- A pair of these joins a linear actuator's rod to the tie bar that works a mower's lift levers.
- Datum: the axis of the actuator's pin, which lies crosswise.
- The tie bar is a square steel tube, 30 × 30 mm with 4 mm corner radii. It runs fore and aft with its centre-line 63.8 mm below the datum.
- The rod's eye is 29.4 mm wide and sits between the two lugs.
- The pin is a shoulder screw, 10 mm in diameter, with a shoulder 40 mm long.
- Load on the pair: 3,000 N along the bar, 3,600 at the actuator's peak, in either direction. The rod swings a few degrees.
- Rain, dust and clippings.
- Four per mower, 800 a year.

The pin's 40 mm shoulder less the 30 mm tube leaves 5 mm for each lug. So the lugs are 5 mm plates lying flat against the tube's sides, and the eye keeps 0.3 mm of play on either side.

Each takes half the peak, 1,800 N. At the tube's top, 49 mm below the pin, the moment is 88 N m. The upright part alone is about 44 mm wide there, which gives under 60 MPa, so S235 will do. The pin presses on the hole with 1,800 / (10 × 5) = 36 MPa.

The foot overlaps the tube's side by 13 mm for the weld. The eye has a radius of 15 mm. A wing also reaches back 77 mm behind the pin. The outline is laser cut, but the 10.2 mm holes of a pair are drilled together after welding, since heat would pull them out of line.

The model, in build123d:

```python
"""Tie lug. About the actuator's rod pin."""

import math
from build123d import *

def polar(r, degrees):
    return r * math.cos(math.radians(degrees)), r * math.sin(math.radians(degrees))


RAIL_TUBE = (40, 50, 3, 5)
RAIL_TOP = 424
RAIL_Z = RAIL_TOP - RAIL_TUBE[1] / 2
CRANK = 90
CRANK_ANGLE = 11.5
TIE_LUG_T = 5
ROD_EYE = (-5, 551)
ACTUATOR_PIN = 10


def crank_end(angle):
    return polar(CRANK, 90 - angle)


def band(circles, grow=0):
    """The taut line round circles (x, y, r) that follow each other anticlockwise; it starts where it meets the first."""
    rings = [(Vector(x, y), r + grow) for x, y, r in circles]
    normals = [math.degrees(math.atan2((b - a).Y, (b - a).X) - math.acos((ra - rb) / (b - a).length)) for (a, ra), (b, rb) in zip(rings, rings[1:] + rings[:1])]
    edges = []
    for k, (centre, r) in enumerate(rings):
        start, turn, (ahead, r_ahead) = normals[k - 1], (normals[k] - normals[k - 1]) % 360, rings[(k + 1) % len(rings)]
        edges.append(Edge.make_three_point_arc(*(centre + Vector(polar(r, start + f * turn)) for f in (0, 0.5, 1))))
        edges.append(Edge.make_line(centre + Vector(polar(r, normals[k])), ahead + Vector(polar(r_ahead, normals[k]))))
    return Wire(edges)


def hull(*circles):
    return Face(band(circles))


foot = RAIL_Z + crank_end(CRANK_ANGLE)[1] - ROD_EYE[1]
with BuildPart() as lug:
    with BuildSketch(Plane.XZ):
        add(hull((-24, foot + 6, 4), (14, foot + 6, 4), (0, 0, 15)))
        add(hull((-46, foot + 6, 4), (-5, foot + 6, 4), (-5, -20, 4), (-72, -24, 5)))
        Circle(ACTUATOR_PIN / 2 + 0.1, mode=Mode.SUBTRACT)
    extrude(amount=TIE_LUG_T / 2, both=True)

result = lug.part
```
